Three insulated poles hang on the 3 mm back wall of a breaker's case. In a short circuit neighbouring poles push each other apart and twist their upper feet. Design the member inside the case that ties these feet together.

The origin is on the wall's inner face, at the middle pole and at bolt height. M10 bolts come at 34, 151 and 219 to each side. To set its contacts, each pole must slide 1 mm up or down with its bolts.

Load at 63 kA peak: 4.3 kN/m on an upper arm 0.287 m long, centred 0.29 m from the wall, plus 0.73 kN at 0.147 m. Together that is about 0.46 kN m a pole, for milliseconds.

Room: the roof's edge comes down to 13.4 above the bolts, partitions reach up to 28 below them, the side walls are 252 out, and 35 is free in depth, bolt heads included. One per breaker, 1,500 a year.

Neighbouring poles twist in opposite directions, so the moments can meet in one straight bar instead of in the sheet. I take S690QL, 35 x 15 and 470 long, sawn from 15 mm plate, drilled and zinc-plated.

Each pole's two bolts stand 68 apart and pass the twist on as a pair of forces, 0.46 kN m / 0.068 m = 6.8 kN. Against that bending, 15 mm of steel has 25 times the section modulus of an equally high strip of the 3 mm wall. Wall and bar share the peak; whether they hold it must be tested.

The bolt holes decide the steel. A 13 mm hole leaves 22 of the bar's 35 mm, so 22 x 15² / 6 = 825 mm³, and 0.46 kN m bends it there with 560 MPa. The wall is too thin to take much of this off. S355 would yield at 355 MPa; S690QL yields at 690, which is 130 above the peak.

The bar reaches 13 above the bolts, just under the roof's edge and enough for a 23 mm washer. It ends 22 below them, 6 clear of the partitions.

The six holes are 13 across. An M10 bolt has 1.5 each way in them, so a pole can still make its 1 mm of adjustment.

The model, in FreeCAD:

```python
"""Pole beam."""

import FreeCAD as App
import Part
from FreeCAD import Vector

CASE_TOP = 638
CASE_CHAMFER = 36
POLE_PITCH = 185
POLE_Y = (-POLE_PITCH, 0, POLE_PITCH)
SEAM = 379
FOOT_Y = 34
FOOT_BOLT_H = 210
FOOT_SLOT = 13
POLE_BEAM_T, POLE_BEAM_HIGH, POLE_BEAM_HALF = 15, 35, 235  # S690QL; S355 would yield at the holes


def both(half):
    return -half, half


top = CASE_TOP - CASE_CHAMFER - SEAM - FOOT_BOLT_H
beam = Part.makeBox(2 * POLE_BEAM_HALF, POLE_BEAM_HIGH, POLE_BEAM_T,
                    Vector(-POLE_BEAM_HALF, top - POLE_BEAM_HIGH, 0))
holes = [Part.makeCylinder(FOOT_SLOT / 2, POLE_BEAM_T + 2, Vector(y + v, 0, -1))
         for y in POLE_Y for v in both(FOOT_Y)]

result = beam.cut(holes)
Part.show(result)
```
